The last turning part of a 40 kg robot carries the tool. Datum: wrist centre, measured forward along axis 6.

- Tool face at 135 mm: bolt circle 100 mm with six M10, pilot bore 63 H7, dowel hole 8 H7 on the same circle.
- Two opposed taper roller bearings, 30 × 55 × 17 mm, with their backs at 50 and 101 mm, set by an M30 × 1.5 lock nut behind them.
- A seal for a 40 mm shaft in front of them.
- A bevel wheel with an involute spline (module 1, 23 teeth) from 8 to 24 mm, clamped forward against a stop at 40 mm by an M20 × 1 nut.
- A ball bearing of 17 mm bore at −44 to −34 mm.
- Four M6 screws, 41 mm off the axis, lie behind the flange and must be reached with it in place.
- Peaks: 140 Nm of torque, 420 Nm of bending.
- 1,500 a year.

Flange and shaft are one piece, so no joint can slip or run out between tool and bearings. The shape falls from 125 mm to 17 mm. Cut from bar it would start at about 17 kg and end near 2.2 kg, so at this volume it is drop forged, then turned.

Diameters shrink from front to back, so every bearing, nut and gear goes on from the rear: 40 mm for the seal, 30 mm for the taper bearings, 25 mm over the spline, 20 and 17 mm behind. The step at 40 mm stops the bevel wheel. At the 30 mm journal, 420 Nm gives 32 × 420,000 / (π × 30³) = 158 MPa. That leaves out the notch where this journal meets the 40 mm step: in a sharp corner there, a crack could start. So the corner has a fillet of 0.8 mm, which clears the bearing's own 1 mm corner. With a notch factor of about 2.3 the peak is some 360 MPa, under the 450 MPa or so that quenched and tempered 42CrMo4 bears in lasting reversed bending.

The flange is 17 mm thick and threaded right through, so the M10 screws can engage 15 mm. The pilot is 7 mm deep. One 8 mm hole, 42.5 mm off the axis, is turned over each M6 screw in turn to let the driver through. Journals and the seal land are ground.

The model, in CadQuery:

```python
"""Tool flange."""

import math
import cadquery as cq

DRILL_POINT = 140
LEAD = 0.5  # lead-in chamfer of seats and shaft ends


def polar(radius, angle):
    return radius * math.cos(math.radians(angle)), radius * math.sin(math.radians(angle))


def journal_of(bore):
    """Shaft fit k5 to m5."""
    return bore + (0.01 if bore < 25 else 0.015 if bore < 50 else 0.025)


def tip_of(module, count):
    return module * (count + 2)


FLANGE_OUT = 135
BALL_6003_BORE, BALL_6003_WIDTH = 17, 10
TAPER_32006_BORE = 30
SEAL_6_BORE = 40
NUT_20_D = 20
NUT_30_D = 30
SPLINE_MODULE, SPLINE_COUNT = 1, 23
SPLINE_START, SPLINE_END = 8, 24
SPLINE_PLAY = 0.02  # the backlash of the mesh, half of it off each gear
TAIL_X = -44
NOSE_BEARINGS = (50, 101)
FLANGE_D, FLANGE_T, FLANGE_PILOT = 125, 17, 63
BEVEL_SEAT = 40  # the bevel wheel and its shim are clamped against this shoulder
JOURNAL_FILLET = 0.8  # where the front bearing's journal meets the seal land's step; the bearing's own corner is 1
# steps of (diameter, to z)
FLANGE_SHAFT = [
    (journal_of(BALL_6003_BORE), TAIL_X + BALL_6003_WIDTH),
    (18.7, -1),
    (NUT_20_D, SPLINE_START),
    (tip_of(SPLINE_MODULE, SPLINE_COUNT) - 0.01, BEVEL_SEAT),
    (NUT_30_D, 54),
    (journal_of(TAPER_32006_BORE), NOSE_BEARINGS[1]),
    (SEAL_6_BORE, 113),
    (72, FLANGE_OUT - FLANGE_T),
    (FLANGE_D, FLANGE_OUT),
]
# grooves of (diameter, from z, to z)
FLANGE_GROOVES = [(18.5, SPLINE_START - 2, SPLINE_START), (20.4, SPLINE_END, BEVEL_SEAT - 6)]  # run-outs of thread and hob


def stepped(start, steps):
    """(radius, z) along the steps of a turned piece, with a lead-in on each standing edge."""
    line, z = [], start
    for k, (d, to) in enumerate(steps):
        before = (d - steps[k - 1][0]) / 2 if k else 9
        after = (d - steps[k + 1][0]) / 2 if k + 1 < len(steps) else 9
        line += [(d / 2 - LEAD, z), (d / 2, z + LEAD)] if before > 2.5 * LEAD else [(d / 2, z)]
        line += [(d / 2, to - LEAD), (d / 2 - LEAD, to)] if after > 2.5 * LEAD else [(d / 2, to)]
        z = to
    return line


def flank(module, count, play, pressure=20):
    """(radius, half the tooth's angle) up an involute flank: root, base, middle and tip."""
    pitch, alpha = module * count / 2, math.radians(pressure)
    base, root, tip = pitch * math.cos(alpha), pitch - 1.25 * module, pitch + module
    half = (math.pi / 2 - play / 2 / module) / count + math.tan(alpha) - alpha
    radii = [base + (tip - base) * t for t in (0, 0.45, 1)]
    curve = [(r, math.degrees(half - math.tan(math.acos(base / r)) + math.acos(base / r))) for r in radii]
    return [(root, curve[0][1])] + curve


def tooth_gaps(module, count, start, end, play):
    """The room between involute teeth; a tooth stands on +x."""
    side, step = flank(module, count, play), 360 / count
    beyond = side[-1][0] + 0.3 * module
    gaps = cq.Workplane("XY", origin=(0, 0, start)).circle(beyond + 2)
    for k in range(count):
        rising, falling = ([polar(r, k * step + s * a) for r, a in side] for s in (-1, 1))
        gaps = gaps.lineTo(*rising[0]) if k else gaps.moveTo(*rising[0])
        gaps = (
            gaps.lineTo(*rising[1])
            .threePointArc(rising[2], rising[3])
            .lineTo(*polar(beyond, k * step))
            .lineTo(*falling[3])
            .threePointArc(falling[2], falling[1])
            .lineTo(*falling[0])
        )
    return gaps.close().extrude(end - start)


# turned body, with the pilot seat in its face
pilot = [
    (FLANGE_PILOT / 2 + LEAD, FLANGE_OUT),
    (FLANGE_PILOT / 2, FLANGE_OUT - LEAD),
    (FLANGE_PILOT / 2, FLANGE_OUT - 7),
    (0, FLANGE_OUT - 7),
]
piece = (
    cq.Workplane("XZ")
    .polyline([(0, TAIL_X)] + stepped(TAIL_X, FLANGE_SHAFT) + pilot)
    .close()
    .revolve(360, (0, 0, 0), (0, 1, 0))
)

# the inner edge is the corner at the journal
reach, shoulder = journal_of(TAPER_32006_BORE) / 2 + 1, NOSE_BEARINGS[1]
piece = piece.edges(
    cq.selectors.BoxSelector((-reach, -reach, shoulder - 0.1), (reach, reach, shoulder + 0.1), boundingbox=True)
).fillet(JOURNAL_FILLET)

for d, z0, z1 in FLANGE_GROOVES:
    piece = piece.cut(cq.Workplane("XY", origin=(0, 0, z0)).circle(d / 2 + 3).circle(d / 2).extrude(z1 - z0))

piece = piece.cut(tooth_gaps(SPLINE_MODULE, SPLINE_COUNT, SPLINE_START, SPLINE_END, SPLINE_PLAY))

# tool screws and driver hole
piece = (
    piece.copyWorkplane(cq.Workplane("XY", origin=(0, 0, FLANGE_OUT)))
    .polarArray(50, 30, 360, 6)
    .hole(10)
    .pushPoints([(-42.5, 0)])
    .hole(8)  # turned over each M6 screw behind the flange, it lets the driver through
)

# tool dowel: reamed 8 x 10 in a drilled hole
drill, deep = 7.8, 11.5
tip = deep + drill / 2 / math.tan(math.radians(DRILL_POINT / 2))
dowel = (
    cq.Workplane("XZ", origin=(50, 0, FLANGE_OUT))
    .polyline([(0, 0), (4, 0), (4, -10), (drill / 2, -10), (drill / 2, -deep), (0, -tip)])
    .close()
    .revolve(360, (0, 0, 0), (0, 1, 0))
)

result = piece.cut(dowel)
```
